Foil lies on this part while a 13.99 mm punch cuts 14 mm discs through it. It rests on a ground steel base with two M5 threads 36 mm apart, one on each side of a 26 mm drop hole, and it must be able to shift a little to centre on the punch. The punch's face stops 8.5 mm above the base and must push each disc free. An 18 mm rubber sleeve clamps the foil around the cut, strip 50 mm wide has to lie flat, and a stop bolt leaves 30 mm of room behind the axis. The press can bring 2,600 N. Users regrind the top; 1,000 a year.

A die 10 mm high lets the punch enter by 1.5 mm. It is D2, turned, milled, hardened and ground with its punch, because the clearance is only 5 microns a side.

The 14.00 mm opening keeps its size for a 1 mm land. The punch goes 0.5 mm past that, so the disc is free. Below, the bore flares to 14.6 mm and steps to 16 mm at 3.5 mm depth, so nothing jams.

The round is 49 mm, which fits in front of the stop bolt. Its sides are milled down to a 4 mm flange and leave a strip 24 mm wide. With a 1 mm washer and a 5 mm head, the screws end level with the strip and the foil lies flat. Regrinding leaves the heads proud and shortens the land, so only a few tenths of a millimetre can come off.

The screw holes are 5.8 mm, so the die floats 0.4 mm each way until it is tightened. Radii of 0.5 mm at the strip's root reduce the risk of cracks in hardening.

CAD program (FreeCAD, mm):

```python
"""Die."""

import FreeCAD as App
import Part
from FreeCAD import Vector

DISC_D = 14
DIE_D = 49
DIE_H = 10
DIE_FLANGE = 4
DIE_STRIP = 24
DIE_SCREWS = 36
DIE_HOLE = 5.8  # ISO 273 coarse: the die floats 0.4 to centre on the punch
DIE_STEP = 3.5  # where the opening widens
DIE_LAND, DIE_FLARE, DIE_RELIEF, DIE_ROOT = 1, 14.6, 16, 0.5  # the opening flares from the land down to the step

die = Part.makeCylinder(DIE_D / 2, DIE_H)
for x in (-DIE_STRIP / 2 - DIE_D, DIE_STRIP / 2):
    die = die.cut(Part.makeBox(DIE_D, DIE_D, DIE_H, Vector(x, -DIE_D / 2, DIE_FLANGE)))
roots = [e for e in die.Edges
         if isinstance(e.Curve, Part.Line) and abs(e.CenterOfMass.z - DIE_FLANGE) < 1e-4]
die = die.makeFillet(DIE_ROOT, roots)

# the opening, as a half section turned about Z
opening = Part.Face(Part.makePolygon([
    Vector(0, 0, 0),
    Vector(DIE_RELIEF / 2, 0, 0),
    Vector(DIE_RELIEF / 2, 0, DIE_H - DIE_STEP),
    Vector(DIE_FLARE / 2, 0, DIE_H - DIE_STEP),
    Vector(DISC_D / 2, 0, DIE_H - DIE_LAND),
    Vector(DISC_D / 2, 0, DIE_H),
    Vector(0, 0, DIE_H),
    Vector(0, 0, 0),
]))
die = die.cut(opening.revolve(Vector(0, 0, 0), Vector(0, 0, 1), 360))

for x in (-DIE_SCREWS / 2, DIE_SCREWS / 2):
    die = die.cut(Part.makeCylinder(DIE_HOLE / 2, DIE_H, Vector(x, 0, 0)))

result = die
Part.show(result)
```
